On a water monitor, a worm gearbox has to hang beside the central water block, at an exact distance from the pan axis. This part joins the two. Positions (x, z) in mm from the block's centre, seen from the front; both parts end in the same plane at the back.

- Water block: 64 x 64, M5 threads at (±10, ±22), 4 mm dowels at (±20, 0).
- Worm housing: M3 threads at (54.2 ±10, −50 ±14.5), 4 mm dowels at (71.2, −42) and (71.2, −58). The worm's axis is at (54.2, −50), square to the plane.
- Centre distance to be kept within 0.05.
- The worm pushes along its axis with up to 1.06 kN.
- A plastic shell is screwed on from behind, M4 at (±42, −20); 16 mm of depth is free.
- Splash water. The gearbox comes off for service.

Everything ends in one plane, so a flat plate is enough. I laser-cut the outline from 10 mm 6061-T6, drill the holes and anodise it against splashes.

The worm's push bends the arm that reaches out to the housing. The weakest line runs from the inner corner beside the housing to the sloping edge. It is about 32 mm long and passes 23 mm from the worm's axis. 1,060 × 23 / (32 × 10² / 6) = 46 MPa, of about 276. The thickness also gives the two M4 shell screws a full thread.

Screws alone would let the centres wander in their clearance, so dowels set them. Three holes are reamed in one jig. The fourth, for the housing's lower dowel, is an upright slot of 4 x 5 mm, milled to width in the same jig, because a laser's cut through 10 mm strays too far for the 0.05. It still fixes the worm sideways, which is the direction that counts, and lets both dowels go in if their spacing strays.

The outline follows the block and the housing, with the unused corners cut off.

CAD program (FreeCAD, mm):

```python
"""Drive plate, seen from the front. x runs from the block's centre, y is the height above the floor: the block's centre lies at (0, 382).
z = 0 is the plate's back; the face at z = 10 lies on block and housing."""

import FreeCAD as App
import Part
from FreeCAD import Vector
from math import acos, sin, tan

SIDES = (1, -1)
CLEAR = {3: 3.4, 4: 4.5, 5: 5.5, 6: 6.6, 8: 9}
MANIFOLD_Z = 382
BASE_TOP = 326
MANIFOLD_Y = 33
DOWEL_D = 4
PLATE_BOLTS = [(i * 10, j * 22) for i in SIDES for j in SIDES]
WHEEL_FACE = 12
WORM_CENTRES = 54.2
WORM_END = 31
WORM_SHIM_T, WORM_FLOAT = 0.5, 0.05  # the shim under the motor is chosen, from 0.2 to 0.8, to leave this end float
WORM_MOUTH = WORM_END + WORM_FLOAT + WORM_SHIM_T
WORM_BOX = (-14, 22), (-WORM_MOUTH, MANIFOLD_Y), (-18, 19)
WORM_SPINE = 12
MOTOR_BOLTS = [(i * 10, j * 14.5) for i in SIDES for j in SIDES]
SPINE_MID = (WORM_SPINE + WORM_BOX[0][1]) / 2
PLATE_DOWELS = [(s * 20, 0) for s in SIDES]
BOX_DOWELS = [(SPINE_MID, s * 8) for s in SIDES]
DOWEL_SLOT_L = 5  # the pan housing's lower dowel stands in an upright slot of the drive plate: both dowels set the worm's centres, and their distance may stray by 0.5
PAN_WHEEL_Z = BASE_TOP + WHEEL_FACE / 2
DRIVE_PLATE_T, SHELL_BOLTS = 10, [(s * 42, 362) for s in SIDES]
DRIVE_PLATE = [(-54, 348, 4), (38, 348, 4), (38, 314, 3), (78, 314, 3), (78, 351, 4), (20, 414, 8), (-20, 414, 8), (-54, 374, 4)]


def outline(corners):
    """A face from corners (u, v) or (u, v, radius)."""
    ends = []
    for before, corner, after in zip([corners[-1], *corners], corners, [*corners[1:], corners[0]]):
        at, r = Vector(*corner[:2]), corner[2] if len(corner) > 2 else 0
        back, ahead = (Vector(*before[:2]) - at).normalize(), (Vector(*after[:2]) - at).normalize()
        half = acos(max(-1, back.dot(ahead))) / 2
        ends.append((at + back * (r / tan(half)), at + (back + ahead).normalize() * (r / sin(half) - r), at + ahead * (r / tan(half))) if r else (at,))
    edges = []
    for here, there in zip(ends, [*ends[1:], ends[0]]):
        if len(here) == 3:
            edges.append(Part.Arc(*here).toShape())
        edges.append(Part.LineSegment(here[-1], there[0]).toShape())
    return Part.Face(Part.Wire(edges))


def holes(d, spots):
    """Cylinders for round holes through the plate."""
    return [Part.makeCylinder(d / 2, DRIVE_PLATE_T + 2, Vector(x, y, -1)) for x, y in spots]


def upright_slot(length, width, spot):
    """A cutter for an upright slot through the plate."""
    x, y = spot
    r, h = width / 2, (length - width) / 2
    wire = Part.Wire([
        Part.LineSegment(Vector(x + r, y - h, -1), Vector(x + r, y + h, -1)).toShape(),
        Part.Arc(Vector(x + r, y + h, -1), Vector(x, y + h + r, -1), Vector(x - r, y + h, -1)).toShape(),
        Part.LineSegment(Vector(x - r, y + h, -1), Vector(x - r, y - h, -1)).toShape(),
        Part.Arc(Vector(x - r, y - h, -1), Vector(x, y - h - r, -1), Vector(x + r, y - h, -1)).toShape(),
    ])
    return Part.Face(wire).extrude(Vector(0, 0, DRIVE_PLATE_T + 2))


DRIVE_PLATE_TAPS = [(4, spot) for spot in SHELL_BOLTS]
PAN_HOUSING_BOLTS = [(WORM_CENTRES + x, PAN_WHEEL_Z + z) for x, z in MOTOR_BOLTS]
DRIVE_PLATE_DOWELS = [*[(x, MANIFOLD_Z + z) for x, z in PLATE_DOWELS], *[(WORM_CENTRES + x, PAN_WHEEL_Z + z) for x, z in BOX_DOWELS]]

plate = outline(DRIVE_PLATE).extrude(Vector(0, 0, DRIVE_PLATE_T))
cutters = holes(CLEAR[5], [(x, MANIFOLD_Z + z) for x, z in PLATE_BOLTS])
cutters += holes(CLEAR[3], PAN_HOUSING_BOLTS)
cutters += holes(DOWEL_D, DRIVE_PLATE_DOWELS[:-1])
cutters.append(upright_slot(DOWEL_SLOT_L, DOWEL_D, DRIVE_PLATE_DOWELS[-1]))
for size, spot in DRIVE_PLATE_TAPS:
    cutters += holes(size, [spot])

result = plate.cut(cutters)
Part.show(result)
```
